Pupils push these wheels onto a toy car's axles by hand and pull them off again to try them centred, 5 mm or 10 mm off centre, where they act as cranks. The axle is a 3 mm hexagon; measured inward from its end, it has a groove 2.4 mm in diameter from 6.5 to 7.7 mm, a neighbouring hub begins at 8.4 mm, and the middle of a soft rubber ring tyre, 56 mm outside with a 4.6 mm section, belongs at 0.9 mm. Outward there is 14 mm of room; each wheel bears 13 N and may have to pass 102 mN m, should not drop off under a pull of 10 N, and is made 200,000 times a year.

At 200,000 a year the wheel should leave its mould finished, so it is ABS with no slides. The tyre, 46.8 mm inside, is stretched over a 48 mm rim. Six tabs on the outer edge and six on the inner edge keep it there. They are staggered, so the mould's core can rise behind each outer tab.

Three sockets, at 0, 5 and 10 mm from the centre, give the throws. Their ends stop 0.1 mm short of the neighbouring hub. In each, two small ribs and a sprung tongue grip the hexagon. The tongue's barb, 0.25 mm high, clicks into the axle's groove; I expect it to hold about 12 N, to be tested, and still let go to a firm pull. The barb is an undercut, and in a mould with a single ejection stroke it would be sheared or crushed, because the steel round the socket keeps the tongue from bending outward. So the mould must eject in two strokes. First the wheel and its core pins rise together by 10 mm, which lifts the sockets, 9.2 mm long behind the plate, out of that steel; then the wheel is pushed off the pins.

The face is a 1.6 mm plate with six windows. Ribs behind the six spokes carry the load from rim to sockets. A cap with three fins stands 4 mm out from the face, within the room.

The part in CadQuery (millimetres):

```python
"""Wheel."""

from math import cos, pi, radians, tan
import cadquery as cq

DRAFT, CORE_DRAFT = 1, 0.6
LEAN = tan(radians(DRAFT))
HEX = 3  # hexagon bar, across flats
GROOVE_Y = 42  # outer wall of the axle's groove, from the axle's middle, which lies 48.5 mm in from its end
WHEEL_Y = 51  # the wheel's outer face, from the same middle
RIM_R, RIM_WALL, RIM_WIDTH, WHEEL_PLATE = 24, 1.5, 6.8, 1.6
TAB_R, TAB, OUTER_TAB_ANGLE, INNER_TAB_ANGLE = 26, 1.2, 14, 32
SPOKES, SPOKE_WIDTH, WINDOW_IN, WINDOW_OUT, WINDOW_CORNER, DIMPLE_R = 6, 7.2, 12.5, 21.2, 0.8, 21.2
CRANK_THROWS, SOCKET_D, SOCKET_END, SOCKET_FLOOR = (0, 5, 10), 6, 10.8, 2.4
SPINNER_HEIGHT, RIB_AT_HUB, RIB_AT_RIM = 4, 6, 3.4
FIN_START = 1  # the spinner's fins stop short of the axis, and stand 1 mm apart there
WHEEL_SOCKET, SOCKET_GRIP, GRIP_RIB_R, GRIP_LENGTH = HEX + 0.06, 0.05, 0.4, 4
TONGUE_HALF, TONGUE_SLIT, TONGUE_LENGTH = 0.7, 1, 6.4
BARB, BARB_HALF = 0.25, 0.45  # small enough to strip off the core pin, once the socket is clear of the steel round it and the tongue can bend outward


def outline(points, plane="XY"):
    return cq.Workplane(plane).polyline(points).close()


def turned(body, angle):
    return body.rotate((0, 0, 0), (0, 0, 1), angle)


def across(profile, y0, y1, z, narrows=1):
    """A side profile carried from y0 to y1. Both ends have draft from height z: it narrows upward (1) or downward (-1)."""
    low, high = z - 30, z + 30
    lean = 30 * LEAN * narrows
    slab = outline([(y0 - lean, low), (y1 + lean, low), (y1 - lean, high), (y0 + lean, high)], "YZ").extrude(150, both=True)
    return profile.extrude(100, both=True).intersect(slab)


def wheel_socket(depth):
    """The core of a wheel's socket, with its mouth at z = 0: the hexagon with two ribs, and two slits that free the tongue on its +y flat."""
    slope, catch = tan(radians(CORE_DRAFT)), GROOVE_Y - WHEEL_Y + SOCKET_END - 0.05
    root = HEX / 2 - SOCKET_GRIP
    face = root + (depth - catch) * slope
    barb = [(face + 0.1, catch - 1.3), (face - BARB, catch - 0.5), (face - BARB, catch - 0.15), (face, catch), (face + 0.1, catch)]
    tongue = [(HEX, 0), (root + depth * slope, 0), (root, depth), (HEX, depth)]
    grip_ribs = (
        cq.Workplane("XY", origin=(0, 0, depth))
        .polarArray(root + GRIP_RIB_R, 210, 120, 2)
        .circle(GRIP_RIB_R)
        .extrude(-GRIP_LENGTH)
    )
    x0, x1, y0, y1 = TONGUE_HALF - 0.07, TONGUE_HALF + TONGUE_SLIT, 1, SOCKET_D / 2 + 0.6
    slit = outline([(x0, y0), (x1, y0), (x1, y1), (x0, y1)]).extrude(TONGUE_LENGTH, taper=CORE_DRAFT)
    return (
        cq.Workplane("XY")
        .polygon(6, (WHEEL_SOCKET + 2 * depth * slope) / cos(pi / 6))
        .workplane(offset=depth)
        .polygon(6, WHEEL_SOCKET / cos(pi / 6))
        .loft()
        .cut(outline(tongue, "YZ").extrude(TONGUE_HALF, both=True))
        .cut(grip_ribs)
        .union(cq.Workplane(obj=cq.Solid.makeCone(2.1, 1.5, 0.6)))
        .cut(outline(barb, "YZ").extrude(BARB_HALF, both=True))
        .union(slit)
        .union(slit.mirror("YZ"))
    )


def sector(profile, middle, angle):
    """A radial profile swept through an angle about the wheel's axis."""
    return turned(outline(profile, "XZ").revolve(angle, (0, 0), (0, 1)), middle - angle / 2)


def make_wheel():
    """z runs outward, 0 at the outer face, which lies 2.5 mm beyond the axle's end. Staggered tabs hold the tyre; three sockets give three crank throws."""
    inner = RIM_R - RIM_WALL
    step = 360 / SPOKES
    wheel = outline(
        [(0, 0), (RIM_R - 0.1, 0), (RIM_R, -RIM_WIDTH), (inner + 0.1, -RIM_WIDTH), (inner, -WHEEL_PLATE), (0, -WHEEL_PLATE)], "XZ"
    ).revolve(360, (0, 0), (0, 1))

    windows = (
        cq.Workplane("XY")
        .circle(WINDOW_OUT)
        .polygon(SPOKES, 2 * WINDOW_IN / cos(pi / SPOKES))
        .extrude(-WHEEL_PLATE)
    )
    bar = cq.Workplane("XY").box(2 * RIM_R, SPOKE_WIDTH, 4 * WHEEL_PLATE)
    for i in range(SPOKES // 2):
        windows = windows.cut(turned(bar, i * step))
    wheel = wheel.cut(windows.edges("|Z").fillet(WINDOW_CORNER))

    rib = across(
        outline([(1.5, -1), (inner + 0.5, -1), (inner + 0.5, -RIB_AT_RIM), (1.5, -RIB_AT_HUB)], "XZ"), -0.7, 0.7, -WHEEL_PLATE, -1
    )
    outer_tab = sector(
        [(inner + 0.5, 0), (TAB_R, 0), (TAB_R, -TAB), (RIM_R + 0.15, -TAB), (RIM_R + 0.05, -RIM_WIDTH), (inner + 0.5, -RIM_WIDTH)],
        0,
        OUTER_TAB_ANGLE,
    )
    inner_tab = sector(
        [(inner + 0.5, TAB - RIM_WIDTH), (TAB_R - 0.3, TAB - RIM_WIDTH), (TAB_R - 0.3, -RIM_WIDTH), (inner + 0.5, -RIM_WIDTH)],
        step / 2,
        INNER_TAB_ANGLE,
    )
    for i in range(SPOKES):
        for feature in (rib, outer_tab, inner_tab):
            wheel = wheel.union(turned(feature, i * step))
    wheel = wheel.cut(cq.Workplane("XY").polarArray(DIMPLE_R, 0, 360, SPOKES).circle(0.8).extrude(-0.7))

    # Spinner: three fins, a ring and three arcs
    wheel = wheel.union(cq.Workplane("XY").circle(5.2).circle(4).extrude(2.4))
    fin = across(
        outline([(FIN_START, 0), (7.4, 0), (5.4, SPINNER_HEIGHT), (FIN_START + 0.1, SPINNER_HEIGHT)], "XZ"), -0.65, 0.65, 0
    )
    arc = sector([(7.6, 0), (8.8, 0), (8.7, 1), (7.7, 1)], 60, 66)
    for i in range(3):
        wheel = wheel.union(turned(fin, i * 120)).union(turned(arc, i * 120))

    boss = cq.Workplane(obj=cq.Solid.makeCone(SOCKET_D / 2 - 0.1, SOCKET_D / 2 + 0.1, SOCKET_END - WHEEL_PLATE))
    for throw in CRANK_THROWS:
        wheel = wheel.union(boss.translate((throw, 0, -SOCKET_END)))
    core = wheel_socket(SOCKET_END - SOCKET_FLOOR)
    for throw in CRANK_THROWS:
        wheel = wheel.cut(core.translate((throw, 0, -SOCKET_END)))
    return wheel


result = make_wheel()
```
